So that a pool robot sinks upright, it needs lift high up on both sides. Each side has a pocket above the track for two like pieces, one outside the other; that makes 6,000 a year. Each should lift at least 2 N at a depth of up to 5 m. The inner piece is glued to the hull's wall, the outer one to the inner.

Take y from the machine's middle and z from the floor. The pocket is 53 deep, from the hull's wall outward. Below, a steel plate's edge lies at z = 191, but two lobes and the grip's sockets rise to 207 between y = 58 and 102 on both sides. Above, the deck's underside is an arch, from z = 259 in the middle to 247 at y = ±104. Screw bosses begin at y = ±115.

The pocket has an arched roof and a stepped floor, and the piece simply fills it. Closed-cell foam needs no shell, and a laser cuts the outline from 25 mm board without a tool. Two pieces make 50 of the 53 mm.

The outline is 208 long. Its top follows the deck's arch about 4.5 lower, so the deck does not press on it. The underside is at z = 196 in the middle, out to y = ±56, and steps up to 209 beyond that to clear the lobes and sockets.

The face is about 10,100 mm2, so one piece displaces 250 cm3, or 2.5 N of water. That leaves some reserve for the foam's own weight and for its shrinking under pressure, which has to be measured.

The model, in build123d:

```python
"""Float, drawn flat: x is the machine's y, y is its height z above the floor, and the thickness runs along z."""

import math
from build123d import *

CROWN_Z = 272
LID_Y = 178
LID_EDGE_Z = 236
FLOAT_T, FLOAT_Y, FLOAT_Z, FLOAT_STEP = 25, 104, 196, (56, 209)


def path(steps, plane=Plane.XY):
    """A closed wire: a point is reached by a line, a pair of points by an arc through the first to the second."""
    at, edges = steps[0], []
    for step in [*steps[1:], steps[0]]:
        curved = isinstance(step, list)
        points = [plane.from_local_coords(Vector(p)) for p in ([at, *step] if curved else [at, step])]
        if curved or (points[0] - points[1]).length > 1e-6:
            edges.append(Edge.make_three_point_arc(*points) if curved else Edge.make_line(*points))
        at = step[1] if curved else step
    return Wire(edges)


def arch_radius(rise, half):
    return (half * half + rise * rise) / (2 * rise)


CROWN_R = arch_radius(CROWN_Z - LID_EDGE_Z, LID_Y)


def crown(y, inset=0):
    """The height of the lid's arch at y."""
    return CROWN_Z - CROWN_R + math.sqrt((CROWN_R - inset) ** 2 - y * y)


FLOAT_FOOT = [(FLOAT_STEP[0], FLOAT_Z), FLOAT_STEP, (FLOAT_Y, FLOAT_STEP[1])]
FLOAT_EDGE = [(-y, z) for y, z in FLOAT_FOOT[::-1]] + FLOAT_FOOT + [(FLOAT_Y, crown(FLOAT_Y, 17)), [(0, crown(0, 17)), (-FLOAT_Y, crown(FLOAT_Y, 17))]]

with BuildPart() as foam:
    extrude(Face(path(FLOAT_EDGE)), FLOAT_T, dir=(0, 0, 1))

result = foam.part
```
